Until a customer fits a cable gland, each of the two M20 x 1.5 entries of a valve's switch box has to be closed to IP65. From the box's flat outer face, the entry has a seat 24 mm across and 1.1 mm deep for a 20 x 1.5 mm O-ring, then thread to a depth of 12 mm, beyond which wires may lie. The closure bears only its own tightening, sees -20 to 80 °C, should hardly stand out from the box and comes out with a common hand tool; at two a box, 6,000 are used a year.

With no load beyond tightening, a cheap plastic is enough, so the plug is injection moulded in PP with its thread.

A 25 mm head covers the 24 mm seat and stops on the box's face. The O-ring is then pressed from 1.5 to 1.1 mm, a squeeze of 27%, however hard the plug is tightened. The thread ends 10.5 mm in, short of the wires.

The head is only 1.5 mm high, too low to grip, so the plug is turned by a screwdriver slot of 2 x 12 mm. The slot lies at the bottom of a hollow that opens outwards. This hollow also keeps every section to 3.5 mm or less, where a solid 20 mm plug would sink as it cooled. The slot is 2 mm deep in the 3.5 mm floor, and the 1.5 mm left under it keeps the entry closed.

CAD program (CadQuery, mm):

```python
"""Entry plug."""

import cadquery as cq

DRAFT = 1.5
ENTRY_D = 20

PLUG_THREAD, PLUG_FLOOR, PLUG_SLOT = 10.5, -7, (2, 12, 2)
PLUG_HOLLOW = [(0, 1.5), (8.5, 1.5), (8.2, -2.5), (7.4, -2.5), (7.2, PLUG_FLOOR), (0, PLUG_FLOOR)]

head = cq.Workplane("XY").circle(12.5).extrude(1.5).edges(">Z").fillet(0.6)
thread = cq.Workplane("XY").circle(ENTRY_D / 2).extrude(-PLUG_THREAD)
hollow = cq.Workplane("XZ").polyline(PLUG_HOLLOW).close().revolve(360, (0, 0), (0, 1))

# for a screwdriver
slot = (
    cq.Workplane("XY", origin=(0, 0, PLUG_FLOOR))
    .rect(*PLUG_SLOT[:2])
    .extrude(-PLUG_SLOT[2], taper=DRAFT)
)

result = head.union(thread).cut(hollow).cut(slot)
```
